On top of a machine's side cabinet the operator wants a place to lay one finished mesh liner, up to 1000 mm long, 300 mm in diameter and 7 kg.

Two 60 mm square cross tubes carry it, 585 mm apart from middle to middle. The front one's middle is 40 mm behind the front end, which a separate plate closes. The rear end stays open and may overhang. Each tube has two M5 threads in its top, 180 mm apart. The one farther from the machine is 50 mm inside the cabinet's outer side, and the trough is flush with that side.

The operator loads it from the side away from the machine, over an edge no higher than 50 mm. On the machine's side the liner must not roll off. Bare wire ends scrape the surface all day, and it should not rust. One for each of 20 machines a year.

Wire ends would soon scratch through paint, so this is bare 304 stainless. The shape is an open channel, laser cut from 1.5 mm sheet and folded twice.

It is 1040 mm long, to take a 1000 mm liner, and 340 mm wide outside, so a 300 mm liner lies in it freely. The wall on the loading side is 38 mm high. The one towards the machine is 95 mm, enough to stop a rolling liner.

The walls also stiffen the floor. The rear end overhangs its cross tube by 385 mm. A 70 N liner set down on that end gives 27 N m, and only about 6 MPa at the top of the high wall.

Four 5.5 mm holes match the threads in the cross tubes.

The open rear end sticks out at chest height, where square corners of 1.5 mm sheet can cut someone who walks into them. So the top corners of both walls are rounded to 10 mm there, which the laser cuts with the outline. All edges are deburred, as the operator reaches over them.

The part in CadQuery (millimetres):

```python
"""Trough.

x runs from the machine's side to the loading side, y from the front end to the rear, z up from the underside of the floor.
x and y count from a corner of the machine: the high wall's outside is at x = 1890, the front end at y = -290.
All edges are deburred.
"""

import cadquery as cq

CLEAR = {4: 4.5, 5: 5.5, 6: 6.6, 8: 9, 10: 11, 12: 13.5}
COVER_T = 1.5
TROUGH_X = (1890, 2230)
TROUGH_Y = (-290, 750)
TROUGH_WALLS = (95, 38)
TROUGH_RISERS_Y = (-250, 335)
TROUGH_SCREWS_X = (2000, 2180)


def bend_radius(t):
    return t if t < 3 else 1.5 * t


(x0, x1), (left, right) = TROUGH_X, TROUGH_WALLS
inner = bend_radius(COVER_T)
outer = inner + COVER_T

trough = (
    cq.Workplane("XZ", origin=(0, TROUGH_Y[1], 0))  # seen from the front: x to the right, z up
    .moveTo(x0, left)
    .lineTo(x0, outer)
    .tangentArcPoint((outer, -outer))
    .lineTo(x1 - outer, 0)
    .tangentArcPoint((outer, outer))
    .lineTo(x1, right)
    .lineTo(x1 - COVER_T, right)
    .lineTo(x1 - COVER_T, outer)
    .tangentArcPoint((-inner, -inner))
    .lineTo(x0 + outer, COVER_T)
    .tangentArcPoint((-inner, inner))
    .lineTo(x0 + COVER_T, left)
    .close()
    .extrude(TROUGH_Y[1] - TROUGH_Y[0])
)

screws = (
    cq.Workplane("XY")
    .pushPoints([(x, y) for x in TROUGH_SCREWS_X for y in TROUGH_RISERS_Y])
    .circle(CLEAR[5] / 2)
    .extrude(COVER_T)
)
trough = trough.cut(screws)

# top corners of both walls at the open rear end
trough = trough.faces(">Y").edges("|X").sort(lambda e: e.Center().z)[-2:].fillet(10)

result = trough
```
